A dredging robot's auger turns between two 4 mm side plates, and this part holds its bearing at each end. Depths count inward from the side plate's outer face.

- The plate has a hole of 64.3 and four 6.6 holes on a 78 circle. M6 bolts come from inside, set with thread lock that also seals their threads, and a gasket, 0.4 when tight, lies on the outer face.
- A 6205 bearing (25 × 52 × 15) sits from 0 to 15. It is fitted from outside.
- A 32 × 47 × 7 shaft seal lies against the bearing's inner side, with its lip toward the water.
- The shaft is 32 there, and the turning auger ends at 33.
- At one end a greased chain runs outside, from 14 out.
- Stall load: 7.6 kN radially.
- Sand and sludge inside. 80 a year.

Bearing and seal have to share one axis, so both seats are turned in one setting, in 6061-T6 bar. The bore steps down inward: 51.98 for the bearing, 46.95 for the seal, then 34 at the mouth. The seal's seat is 10 long, so the 7 mm seal can lie with its back on the bearing's outer ring.

The mouth leaves a gap of 1 round the shaft and ends at 31, only 2 from the turning auger. Coarse grit can't get straight at the lip.

At stall the bearing presses its seat with 7,600 / (52 × 15) = 10 MPa, and the wall round it is 6 thick. The 64 mm body stands in the side plate's hole, and passes the load on there.

The flange outside is 92 across and 7.6 thick. Its four M6 threads go right through, so the bolts need no nuts in the chain's room. Its face ends 8 out, 6 short of the chain.

The model, in CadQuery:

```python
"""Auger housing. z runs outward along the shaft from the auger's middle; the side plate's outer face is at z = 390."""

import cadquery as cq

EDGE = 0.5

HOOD_HALF = 386
CHEEK_T = 4
CHEEK_FACE = HOOD_HALF + CHEEK_T
CORE_HALF = 357
JOINT_SQUEEZED = 0.4
AUGER_BEARING_X = 375

inner_end = CORE_HALF + 2
flange_seat = CHEEK_FACE + JOINT_SQUEEZED
outer_end = CHEEK_FACE + 8

# Turned profiles (radius, z), with their outer edges chamfered
auger_housing_outside = [
    (64 / 2 - EDGE, inner_end),
    (64 / 2, inner_end + EDGE),
    (64 / 2, flange_seat),
    (92 / 2 - EDGE, flange_seat),
    (92 / 2, flange_seat + EDGE),
    (92 / 2, outer_end - EDGE),
    (92 / 2 - EDGE, outer_end),
]
auger_housing_bore = [
    (34 / 2 + EDGE, inner_end),
    (34 / 2, inner_end + EDGE),
    (34 / 2, inner_end + 6 - EDGE),
    (34 / 2 + EDGE, inner_end + 6),
    (46.95 / 2, inner_end + 6),
    (46.95 / 2, AUGER_BEARING_X - EDGE),
    (46.95 / 2 + EDGE, AUGER_BEARING_X),
    (51.98 / 2, AUGER_BEARING_X),
    (51.98 / 2, outer_end - EDGE),
    (51.98 / 2 + EDGE, outer_end),
]

result = (
    cq.Workplane("XZ")
    .polyline(auger_housing_outside + auger_housing_bore[::-1])
    .close()
    .revolve(360, (0, 0), (0, 1))
    # M6 housing screws, through the flange
    .copyWorkplane(cq.Workplane("XY", origin=(0, 0, outer_end)))
    .polarArray(78 / 2, 45, 360, 4)
    .hole(6, 10)
)
```
